One finger should release and pull out the rear box of a robot vacuum; this is the piece it presses. From the robot's axis and the floor, x aft: the box has a pocket from x 128.5 to its round face at radius 159.6, ±22.3 wide, with its floor at z 50.1 and its rim at 66.5. A 6 mm post at x 136.8 rises to z 61.8, with an 8 mm coil spring round it that pushes up with about 3 N. Upright grooves in the side walls, x 143.7 to 146.7, reach out to y ±23.7 and down to z 54.3. The robot's fixed bar lies over the box, z 67 to 68.8, with its front edge at radius 146. The latch must hold 8 N there, drop clear when pressed, and snap in by itself as the box is pushed home. It sits beside the water tank. Make 100,000 a year.

I make finger scoop and hook one ABS moulding that slides straight down, so the pull on the scoop is also the pull on the box. The scoop is 43.6 wide with a 2 mm floor, and follows the box's round face 0.2 mm inside it. On a floor that runs out flat and open at the rear, the finger pulls by friction alone: pressing with 8 N at a coefficient of 0.3 gives 2.4 N, too little to count on with a full tank. So the floor's rear edge has a lip 1.5 mm high and 1.8 thick, rounded on top, across the whole scoop. That leaves 10.9 mm under the bar for the fingertip, and 13.4 once the latch is down.

Its back wall rises as a hook 20 mm wide to z 69, past the bar's full thickness. Pressed 2.5 mm, down to the pocket's floor, it clears the bar by 0.5. At 8 N its root sees less than 1 MPa. In front of the hook two ribs slope at 30 degrees, and the bar presses them down as the box goes home.

An ear 1.8 mm thick reaches forward over the spring, with a 6.5 mm hole round the post; a washer and screw on the post stop it at the top. A finger presses well aft of that post, so tongues at both sides run in the grooves and keep the latch from tipping.

The model, in build123d:

```python
"""Box latch. A finger scoop that is pushed down; its back wall rises as the hook, behind two 30 degree ramps."""

from math import radians, tan
from build123d import *

THIN = 2.0
LIGHT = 1.8
DRAFT = 1.0
TALL_DRAFT = 0.6
BOSS_D = 6.0
BODY_R, DECK_Z = 160, 80
BOX_R = 159.6
BOX_TOP_Z = 66.5
POCKET_X, POCKET_Y, POCKET_Z, LATCH_TRAVEL = 128.5, 22.3, 50.1, 2.5
LATCH_X, LATCH_POST_X, LATCH_EAR_Z, LATCH_HOOK_Z, TONGUE_Z = 143, 136.8, 60, 69, 57


def lean(height, angle=TALL_DRAFT):
    return height * tan(radians(angle))


def outline(points):
    """A polygon; a third number rounds that corner."""
    with BuildSketch() as sketch:
        with BuildLine():
            Polyline([p[:2] for p in points], close=True)
        make_face()
        for x, y, r in (p for p in points if len(p) == 3 and p[2]):
            fillet(sketch.vertices().sort_by_distance((x, y, 0))[0], r)
    return sketch.sketch


def rect(x0, x1, y0, y1, r=0):
    (x0, x1), (y0, y1) = sorted((x0, x1)), sorted((y0, y1))
    return outline([(x0, y0, r), (x1, y0, r), (x1, y1, r), (x0, y1, r)])


def pad(at, length, width, r=0):
    return rect(at[0] - length / 2, at[0] + length / 2, at[1] - width / 2, at[1] + width / 2, r)


def merged(shapes):
    with BuildSketch() as sketch:
        add(list(shapes))
    return sketch.sketch


def paired(shape):
    """A sketch and its mirror image about the x axis."""
    return merged([shape, Rot(180, 0, 0) * shape])


def feature(solids, mode):
    if mode == Mode.PRIVATE:
        return Part(solids)
    add(solids, mode=mode)


def prism(shape, z0, z1, taper=DRAFT, mode=Mode.ADD, plane=Plane.XY, edge=0):
    """Extrudes a sketch from z0 to z1. It narrows toward z1 by the taper, and edge rounds that end."""
    way, solids = plane.z_dir * (1 if z1 > z0 else -1), []
    for face in shape.faces():
        with BuildPart() as body:
            extrude(plane.offset(z0) * face, abs(z1 - z0), dir=way)
            if taper:
                draft([f for f in body.faces() if abs(f.normal_at().dot(way)) < 0.5], Plane(plane.offset(z0).origin, z_dir=way), taper)
            if edge:
                fillet(body.faces().sort_by(Axis((0, 0, 0), way))[-1].edges(), edge)
        solids += body.solids()
    return feature(solids, mode)


def turned(profile, places=((0, 0),), mode=Mode.ADD, plane=Plane.XY, arc=360):
    """Revolves a section of (radius, height) about an upright axis at each place."""
    with BuildPart() as body:
        revolve(Plane.XZ * (outline(profile) if isinstance(profile, list) else profile), Axis.Z, arc)
    return feature([plane.location * Pos(*p) * s for p in places for s in body.solids()], mode)


def posts(places, d, z0, z1, taper=DRAFT, mode=Mode.ADD, plane=Plane.XY):
    """Round bosses of diameter d at z0, narrowing toward z1."""
    return turned([(0, z0), (d / 2, z0), (d / 2 - lean(abs(z1 - z0), taper), z1), (0, z1)], places, mode, plane)


def holes(places, d, z0, z1, taper=0, plane=Plane.XY):
    posts(places, d, z0, z1, taper, Mode.SUBTRACT, plane)


def cut(shape, z0, z1, taper=0, plane=Plane.XY, edge=0):
    prism(shape, z0, z1, taper, Mode.SUBTRACT, plane, edge)


def keep(shape, z0, z1, taper=0, plane=Plane.XY):
    prism(shape, z0, z1, taper, Mode.INTERSECT, plane)


SIDEWAYS = Plane.XZ  # sketches in x and z; heights on it run toward -y


def latch_tongues(grow=0.0):
    return paired(rect(LATCH_X + 1 - grow, LATCH_X + 3.4 + grow, POCKET_Y - 1, POCKET_Y + 1.1 + grow))


half, low, top = POCKET_Y - 0.5, POCKET_Z + LATCH_TRAVEL, BOX_TOP_Z - 0.2
plan = rect(LATCH_X, BODY_R + 15, -half, half)
with BuildPart() as latch:
    prism(plan, LATCH_EAR_Z, low, DRAFT, edge=4)
    prism(plan, LATCH_EAR_Z, top)
    cut(rect(LATCH_X + 2.6, BODY_R + 25, 1.7 - half, half - 1.7), top, low + THIN, DRAFT, edge=2.4)
    with BuildPart():  # a lip along the floor's rear edge, for the finger to pull on; its ends lie in the side walls
        rear, lip_z = BOX_R - 0.2, low + THIN + 1.5
        turned([(rear - LIGHT, low + THIN - 0.5), (rear, low + THIN - 0.5), (rear, lip_z, 0.8), (rear - LIGHT, lip_z, 0.8)])
        keep(rect(LATCH_X, BODY_R, 1.5 - half, half - 1.5), low, top)
    posts([(0, 0)], 2 * (BOX_R - 0.2), low - 1, DECK_Z, TALL_DRAFT, Mode.INTERSECT)
    prism(outline([(LATCH_X + 0.15, top), (LATCH_X + 2.6, top), (LATCH_X + 2.6, LATCH_HOOK_Z), (LATCH_X + 2, LATCH_HOOK_Z)]), -10, 10, 0, plane=SIDEWAYS)
    ramp = outline([(LATCH_X - 3.25, LATCH_EAR_Z), (LATCH_X + 2, LATCH_EAR_Z), (LATCH_X + 2, LATCH_HOOK_Z),
                    (LATCH_X + 1.6, LATCH_HOOK_Z), (LATCH_X - 3.1, top)])
    with BuildPart():
        prism(ramp, -12, 12, 0, plane=SIDEWAYS)
        keep(paired(pad((LATCH_X, 9.4), 12, 2)), LATCH_EAR_Z, LATCH_HOOK_Z, DRAFT)
    for end in (TONGUE_Z, top):
        prism(latch_tongues(), LATCH_EAR_Z, end)
    prism(rect(POCKET_X + 1.5, LATCH_X + 1, -7, 7, 2), LATCH_EAR_Z, LATCH_EAR_Z + LIGHT, 0)
    holes([(LATCH_POST_X, 0)], BOSS_D + 0.5, LATCH_EAR_Z, LATCH_EAR_Z + LIGHT)

result = latch.part
```
